The motor of a borehole pump is a two-pole, 230 V, 50 Hz induction motor in a steel tube. This part carries its windings and its magnetic field.
- Rotor: 39.4 mm across and 140 mm long, level with this part at both ends. The air gap is 0.3 mm, and the field in it peaks at about 0.66 T.
- Windings: 8 main coils of 42 turns in 0.71 mm wire and 4 auxiliary coils of 72 turns in 0.55 mm wire. They are drawn in from the bore, one coil side to a slot, over 0.25 mm film.
- Shell: 78 H8 bore, entered lower end first. It takes away the heat, and the core must not turn in it at 3.7 N m.
- Support: a rim from 73.1 to 77.9 mm diameter under the lower face.
- Surroundings: white oil.
- Quantity: 20,000 a year.

Twelve coils have 24 sides, hence 24 slots. The core is a stack of 280 stamped sheets of M400-50A, 0.5 mm thick, because a solid core would heat up with eddy currents.

The 40 mm bore follows from rotor and gap. The teeth have parallel flanks and are 2.24 mm wide, and 7.9 mm of yoke is left behind the slots. At 0.66 T in the gap, the teeth see 0.66 × 5.24 / 2.24 = 1.5 T and the yoke 0.66 × 20 / 7.9 = 1.7 T. Both work about equally hard, so neither wastes room.

Each slot has 43 mm². The 42 main wires fill 16.6 mm² of it, 39%, which leaves room for film and for drawing the coils in. The slot mouths are 1.8 mm wide, so the 0.71 mm wire passes easily.

The outside is ground true to the bore at 78.09 mm, 0.025 to 0.09 mm tight in the shell. A lead-in 0.3 mm deep and 2 mm long starts it straight.

CAD program (FreeCAD, mm):

```python
"""Stator core."""

from math import cos, pi, sin, tan

import FreeCAD as App
import Part
from FreeCAD import Vector

SHELL_R = 40
SHELL_T = 1
SHELL_BORE_R = SHELL_R - SHELL_T
CORE_L = 140
STATOR_BORE = 40
STATOR_FIT = 0.09
STATOR_LEAD = (0.3, 2)
SLOTS = 24
SLOT_FRONT = 20.8
SLOT_CENTRE = 28.5
SLOT_ROUND = 2.6


def slot():
    """A round-backed slot between parallel teeth."""
    lean = pi / SLOTS
    x, y = SLOT_CENTRE - SLOT_ROUND * sin(lean), SLOT_ROUND * cos(lean)
    mouth = y - (x - SLOT_FRONT) * tan(lean)
    a, b = Vector(SLOT_FRONT, -mouth, 0), Vector(x, -y, 0)
    c, d = Vector(x, y, 0), Vector(SLOT_FRONT, mouth, 0)
    outline = Part.Wire([
        Part.LineSegment(a, b).toShape(),
        Part.Arc(b, Vector(SLOT_CENTRE + SLOT_ROUND, 0, 0), c).toShape(),
        Part.LineSegment(c, d).toShape(),
        Part.LineSegment(d, a).toShape(),
    ])
    return Part.Face(outline)


r = SHELL_BORE_R + STATOR_FIT / 2
lead, lead_l = STATOR_LEAD
core = Part.makeCone(r - lead, r, lead_l)
core = core.fuse(Part.makeCylinder(r, CORE_L - lead_l, Vector(0, 0, lead_l)))
core = core.cut(Part.makeCylinder(STATOR_BORE / 2, CORE_L))

opening = Part.makeBox(4, 1.8, CORE_L, Vector(STATOR_BORE / 2 - 2, -0.9, 0))
cutter = slot().extrude(Vector(0, 0, CORE_L)).fuse(opening)
core = core.cut([
    cutter.rotated(Vector(0, 0, 0), Vector(0, 0, 1), i * 360 / SLOTS)
    for i in range(SLOTS)
])

result = core
Part.show(result)
```
